All cables and air hoses of a robot arm plug in at the back of its base. This part carries the sockets and closes the plastic box behind which they are wired.

- Box: flat rear face at least 158 mm wide and 146 mm high, with a centred opening 126 × 106 mm. Six pilot holes for 2.9 mm screws, from the centre: (±68.5, ±44) and (0, ±58.5). Four 7.6 mm holes, through which the box's own screws are reached, open into the box at (±56, −60) and (±66, 52); the plate has to seal them too.
- Motor socket: body 34 × 57 mm, flange 43 × 78 mm, four M3 screws at 32 × 68 mm.
- Data socket: body 19 mm, flange 26 mm square, four M3 screws at 20 × 20 mm.
- Two sockets with M16 × 1.5 thread, 19 mm across flats.
- Two M6 air fittings and one M4 earth screw.
- Plugs are pushed and pulled by hand; coolant mist, IP54.
- 60 a year.

The plate has to hold threads, resist the pull of a large plug and serve as an earthing point. Steel sheet does all three, so it is S235, 3.04 mm thick, laser cut and then tapped. An M3 thread gets six turns in that thickness. The M16 thread gets only two, so those sockets also take a nut behind.

At 148 × 136 mm the plate laps the opening by 11 mm at the sides and 15 mm above and below. A lap of 11 mm all round is enough for a bed of sealant and the six 3.4 mm screw holes, but not for the two lower access holes: they reach 63.8 mm below the centre and a plate with that lap, 128 mm high, only 64 mm, so 0.2 mm of sealed face would have to keep the mist out. The height of 136 mm gives 4.2 mm there, as much as beside the upper two.

The motor socket is the tallest, so it has one side almost to itself, in a 35 × 58 mm window that leaves its body 0.5 mm all round. The data socket sits beside it in a 20 mm hole. The two round sockets are above that and the air fittings below. The earth screw takes the free lower corner, inside the opening, so that its nut can be reached from behind.

The part in build123d (millimetres):

```python
"""Connector plate. Bedded on the box in flange sealant, as its sockets are on it"""

from collections import namedtuple
from build123d import *

SHEET_T = 3.04
PANEL_W = 148
PANEL_H = 136  # seals the box's lower access holes too
PITCH = {2.5: 0.45, 3: 0.5, 4: 0.7, 5: 0.8, 6: 1, 8: 1.25, 10: 1.5, 12: 1.75, 16: 1.5, 33: 1.5}
CLEARANCE = {2.5: 2.9, 3: 3.4, 4: 4.5, 5: 5.5, 6: 6.6, 8: 9, 10: 11, 12: 13.5, 16: 17.5}


def top(z, x=0, y=0):
    return Plane((x, y, z), (1, 0, 0), (0, 0, 1))


def corners(w, h, u=0, v=0):
    return [(u + a * w / 2, v + b * h / 2) for a, b in ((1, 1), (-1, 1), (-1, -1), (1, -1))]


Holes = namedtuple("Holes", "face spots d depth tap thread sink blind ream cone", defaults=(0, 0, None, False, False, 0))


def tapped(face, spots, m, depth, through=False):
    if through:
        return Holes(face, spots, round(m - PITCH[m] + 0.01, 1), depth, m, depth)
    return Holes(face, spots, round(m - PITCH[m] + 0.01, 1), depth + 3 * PITCH[m], m, depth, blind=True)


PANEL_SPOTS = corners(137, 88) + [(0, 58.5), (0, -58.5)]  # over the box's pilot holes
MOTOR_SOCKET_AT, DATA_SOCKET_AT, SERVICE_SOCKETS, AIR_INLETS, EARTH_AT = (34, 8), (-24, -3), [(-47, 36), (-16, 36)], [(-47, -38), (-20, -38)], (50, -48)
MOTOR_SOCKET_SPOTS, DATA_SOCKET_SPOTS = corners(32, 68), corners(20, 20)
CUT = Mode.SUBTRACT


def spun(face, profile, mode=Mode.ADD):
    """A profile of (radius, height), revolved about the face's normal."""
    with BuildSketch(Plane(face.origin, face.x_dir, -face.y_dir)) as sketch:
        with BuildLine():
            Polyline(profile, close=True)
        make_face()
    revolve(sketch.sketch, Axis(face.origin, face.z_dir), mode=mode)


def drill(*patterns):
    for h in patterns:
        r, wide = h.d / 2, (h.tap or h.d) / 2
        if h.sink:
            profile = [(h.sink[0] / 2, 0), (h.sink[0] / 2, -h.sink[1]), (wide, -h.sink[1])]
        else:
            profile = [(h.cone / 2, 0), (wide, wide - h.cone / 2)] if h.cone else [(wide, 0)]
        if not h.blind:
            profile += [(wide, -h.depth), (0, -h.depth)]
        elif h.ream:
            profile += [(r, -h.depth), (r - 0.1, -h.depth), (r - 0.1, -h.depth - 1), (0, -h.depth - 1 - 0.6 * (r - 0.1))]
        else:
            profile += ([(wide, -h.thread), (r, -h.thread)] if h.tap else []) + [(r, -h.depth), (0, -h.depth - 0.6 * r)]
        with BuildPart(mode=Mode.PRIVATE) as tool:
            spun(Plane.XY, [(0, 0), *profile])
        with Locations([h.face.location * Pos(u, v) for u, v in h.spots]):
            add(tool.part, mode=CUT)


PANEL_TAPS = tapped(top(SHEET_T), [(u + at[0], v + at[1]) for at, spots in ((MOTOR_SOCKET_AT, MOTOR_SOCKET_SPOTS), (DATA_SOCKET_AT, DATA_SOCKET_SPOTS)) for u, v in spots], 3, SHEET_T, True)
SERVICE_TAPS = tapped(top(SHEET_T), SERVICE_SOCKETS, 16, SHEET_T, True)
AIR_TAPS = tapped(top(SHEET_T), AIR_INLETS, 6, SHEET_T, True)
EARTH_TAP = tapped(top(SHEET_T), [EARTH_AT], 4, SHEET_T, True)


def panel_blank():
    with BuildSketch() as blank:
        RectangleRounded(PANEL_W, PANEL_H, 6)
        with Locations(MOTOR_SOCKET_AT):
            RectangleRounded(35, 58, 2, mode=CUT)
        with Locations(DATA_SOCKET_AT):
            Circle(10, mode=CUT)
        with Locations(PANEL_SPOTS):
            Circle(CLEARANCE[3] / 2, mode=CUT)
    return blank.sketch


with BuildPart() as plate:
    extrude(panel_blank(), SHEET_T)
    drill(PANEL_TAPS, SERVICE_TAPS, AIR_TAPS, EARTH_TAP)

result = plate.part
```
